Between the two side plates of a 60 mm robot wheel sits a core that keeps them 28.6 mm apart and true to the motor's shaft. On the wheel's axis, a coupling with a 13.95 mm pilot enters 8.3 mm from the inner side; the outer plate, 1.2 mm thick, has a 15.8 mm bore to be centred. Three M3 bolts on a 22.5 mm circle clamp coupling, plates and core together. The rollers leave a space 36 mm across. The wheel passes 0.33 N m at most and may carry the robot's whole weight, 23 N. Yearly need: twenty.

The fits matter most here, because any error between the pilot's bore and the plate's seat makes the wheel run out. Turning brings both from one axis, and acetal cuts cleanly and is light.

The 14 mm bore slides over the pilot with 0.05 mm to spare. A 15.6 mm spigot centres the outer plate; at 1 mm high it stays below the plate's 1.2 mm. Chamfers of 0.3 mm lead the coupling in.

The body is 29 mm across, well inside the rollers. Torque is no burden: 0.33 N m puts about 10 N on each bolt. That allows six 4.5 mm holes for lightness, which save nearly 4 g. Their 21.5 mm circle lies midway between bore and rim and leaves 1.5 mm of wall on both sides.

The model, in OpenSCAD:

```openscad
// Wheel centre. Spaces the two plates; the spigot centres the outer one.

$fn = 96;
eps = 0.01;

WHEEL_W = 31;
PLATE_T = 1.2;
CENTRE_D = 29;
CENTRE_BORE = 14;
SPIGOT_D = 15.6;
SPIGOT_H = 1;
CENTRE_LEAD = 0.3;
CENTRE_W = WHEEL_W - 2 * PLATE_T;
HUB_BOLTS = 3;
HUB_CIRCLE = 22.5;
HUB_HOLE = 3.2;
CELL_D = 4.5;  // holes that lighten the centre
CELL_CIRCLE = 21.5;

end = CENTRE_W / 2;
lead = CENTRE_LEAD;

module bore(d, z0, z1) {
    translate([0, 0, z0 - eps])
        cylinder(d = d, h = z1 - z0 + 2 * eps);
}

module polar(radius, degrees) {
    rotate([0, 0, degrees])
        translate([radius, 0, 0])
            children();
}

difference() {
    // corners as [radius, height]
    rotate_extrude()
        polygon([
            [CENTRE_BORE / 2 + lead, -end],
            [CENTRE_D / 2, -end],
            [CENTRE_D / 2, end],
            [SPIGOT_D / 2, end],
            [SPIGOT_D / 2, end + SPIGOT_H],
            [CENTRE_BORE / 2 + lead, end + SPIGOT_H],
            [CENTRE_BORE / 2, end + SPIGOT_H - lead],
            [CENTRE_BORE / 2, lead - end]
        ]);

    for (k = [0 : HUB_BOLTS - 1]) {
        polar(HUB_CIRCLE / 2, k * 360 / HUB_BOLTS)
            bore(HUB_HOLE, -end, end);
        for (third = [1, 2])
            polar(CELL_CIRCLE / 2, (k + third / 3) * 360 / HUB_BOLTS)
                bore(CELL_D, -end, end);
    }
}
```
